Beneath a robot's drive unit, a plate ties the lower ends of two upright side plates together and shields the gearboxes between them from sills and debris. The side plates are 10 mm thick and 104 wide, with their inner faces 80 mm either side of the middle, and they end 20 mm above the floor. The gearboxes' undersides are 35 mm above the floor, and at least 15 mm must stay free below the plate. The wheels outside try to spread the side plates, which pulls on this piece with 1.9 kN. Numbers: 400 a year.

The pull is small for any plate, so stiffness against knocks and room for threads decide. I mill it from 6061 plate, 104 x 160 x 14 mm. The underside lies level with the side plates' ends, 20 mm above the floor, so no edge hangs down to catch a sill. The top stays 1 mm below the gearboxes.

Two M5 threads in each end face, 76 mm apart and 12 deep, take the spreading force at 0.95 kN a screw. In the middle of a 14 mm edge they keep 4.5 mm of metal above and below. The squared end faces also set the distance between the side plates. Aluminium will scrape and dent, but it doesn't rust where the scrapes are.

The model, in CadQuery:

```python
"""Skid plate, centred on the origin: its underside is at z = -7, and the floor at z = -27."""

import cadquery as cq

BOX_X = 52
BOX_Y = 80
SKID_T = 14
SKID_SCREWS = (-38, 38)
SKID_THREAD = 12
PITCH = {3: 0.5, 4: 0.7, 5: 0.8, 6: 1, 8: 1.25, 10: 1.5}


def bore(plate, end, spots, d, depth):
    return (
        plate.faces(end)
        .workplane(centerOption="CenterOfBoundBox")
        .pushPoints([(x, 0) for x in spots])
        .hole(d, depth)
    )


def tapped(plate, end, spots, d, depth):
    """Blind threads, drilled three pitches deeper."""
    plate = bore(plate, end, spots, d, depth)
    return bore(plate, end, spots, round(d - PITCH[d], 1), depth + 3 * PITCH[d])


def make_skid_plate():
    plate = cq.Workplane("XY").box(2 * BOX_X, 2 * BOX_Y, SKID_T)
    for end in (">Y", "<Y"):
        plate = tapped(plate, end, SKID_SCREWS, 5, SKID_THREAD)
    return plate


result = make_skid_plate()
```
